The plate ties the two rods of an air cylinder together and carries the tool. Datum: the middle of its back face, at the rods' height.

- Rod A, 17.5 to the left, ends in a flat face with an M6 thread for a 14 mm cap screw, and two flats 9.85 apart, facing up and down, 2.5 long.
- Rod B, 17.5 to the right, is 12 f7 and reaches 11.5 past the back face. On top it has a flat, 0.5 deep and 9 long, centred 6 in, for an M8 x 6 set screw.
- The rods' spacing may be out by 0.2 mm; they must not be pinched.
- A 9 mm stop pad hits the back face 8 above the datum with about 1.3 kN.
- Tools use M6 in front, 60 apart, or M5 in the top and bottom edges, 60 apart.

Stay within 80 wide and 30 high, with nothing proud of the front. It moves, so weight counts. 5,000 a year.

The plate must locate one rod firmly and let the other find its place. A slot 10 wide and 2 deep runs across the back from end to end, milled in the same set-up as rod B's hole. It holds rod A's flats in height, while the 6.6 mm screw hole leaves 0.3 mm sideways for errors in spacing. Rod B gets a reamed 12 H7 hole right through, and the M8 set screw from the top edge clamps it wherever it settles lengthwise.

Thickness is 12 mm, which covers rod B's end. The cap screw's head sinks into a 6.5 mm counterbore; 3.5 mm stays under it and 10.5 mm of thread enters the rod. The pad's blow bends the plate most if it is all held by the tool's screws: 1,300 x 60 / 4 on a 28 x 10 section is 42 MPa.

At 28 mm high, the M5 holes from both edges still clear the M6 through threads by 1 mm. 6061-T6 flat bar, milled and anodised, keeps it near 60 g.

The part in CadQuery (millimetres):

```python
"""End plate. Its origin is the middle of the back face."""

import math
import cadquery as cq

ROD_PITCH = 35
DRILL_ANGLE = 140
SINK = 0.25  # countersink beyond the diameter of a hole or thread, a side
M5, M6, M8 = (5, 0.8, 4.2), (6, 1, 5), (8, 1.25, 6.8)
THREAD_RUN_OUT = 2  # pitches of drilled hole under a blind thread
M5_DEPTH = 7.5
PLATE_W, PLATE_H, PLATE_T = 78, 28, 12
PLATE_CHAMFER = 0.3  # round the face and along the slot
SLOT_W, SLOT_DEPTH = 10, 2
TOOL_PITCH = 60  # M6 in the front face, and M5 in the top and bottom edges
CAP_HOLE_D, CAP_CBORE_D, CAP_CBORE_DEPTH = 6.6, 11, 6.5  # for an M6 cap screw, ISO 4762
ROD_D = 12
ROD_A_Y, ROD_B_Y = -ROD_PITCH / 2, ROD_PITCH / 2


def drilled_depth(thread, depth):
    """The full-diameter depth of the tap drill under a blind thread."""
    return depth + THREAD_RUN_OUT * thread[1]


def drill_point(d):
    return d / 2 / math.tan(math.radians(DRILL_ANGLE / 2))


def hole(*steps, point=False):
    """The room of a stepped hole that runs down from z = 0, with a countersunk mouth; steps are (diameter, depth)."""
    r = steps[0][0] / 2
    outline, above = [(0, 0), (r + SINK, 0)], SINK
    for d, depth in steps:
        outline += [(d / 2, -above), (d / 2, -depth)]
        above = depth
    outline.append((0, -above - point * drill_point(steps[-1][0])))
    return cq.Workplane("XZ").polyline(outline).close().revolve(360, (0, 0, 0), (0, 1, 0))


def tapped_hole(thread, depth):
    return hole((thread[0], depth), (thread[2], drilled_depth(thread, depth)), point=True)


def place(room, plane, *points):
    """Copies of a hole's room at points of a plane."""
    return cq.Workplane(plane).pushPoints(points).eachpoint(lambda loc: room.val().moved(loc), True)


back = cq.Plane.named("YZ")
face = cq.Plane((-PLATE_T, 0, 0), (0, 1, 0), (-1, 0, 0))
top, bottom = (cq.Plane((-PLATE_T / 2, 0, side * PLATE_H / 2), (0, 1, 0), (0, 0, side)) for side in (1, -1))
tool_points = [(-TOOL_PITCH / 2, 0), (TOOL_PITCH / 2, 0)]

plate = cq.Workplane(back).rect(PLATE_W, PLATE_H).extrude(-PLATE_T).edges("<X").chamfer(PLATE_CHAMFER)
# the slot holds rod A by its flats
plate = (
    plate.cut(cq.Workplane(back).rect(PLATE_W, SLOT_W).extrude(-SLOT_DEPTH))
    .edges("|Y")
    .edges(cq.selectors.BoxSelector((-SLOT_DEPTH / 2, -1, -SLOT_W), (SLOT_DEPTH / 2, 1, SLOT_W)))
    .chamfer(PLATE_CHAMFER)
)
# rod B's reamed seat, rod A's cap screw, and the tooling threads
rod_seat = hole((ROD_D, PLATE_T))
cap_hole = hole((CAP_CBORE_D, CAP_CBORE_DEPTH), (CAP_HOLE_D, PLATE_T))
edge_thread = tapped_hole(M5, M5_DEPTH)
plate = (
    plate.cut(place(rod_seat, back, (ROD_B_Y, 0)))
    .cut(place(rod_seat, face, (ROD_B_Y, 0)))
    .cut(place(cap_hole, face, (ROD_A_Y, 0)))
    .cut(place(hole((M6[0], PLATE_T)), face, *tool_points))
    .cut(place(edge_thread, top, *tool_points))
    .cut(place(edge_thread, bottom, *tool_points))
)
# the set screw over rod B
plate = plate.cut(place(hole((M8[0], PLATE_H / 2)), top, (ROD_B_Y, 0)))

result = plate
```
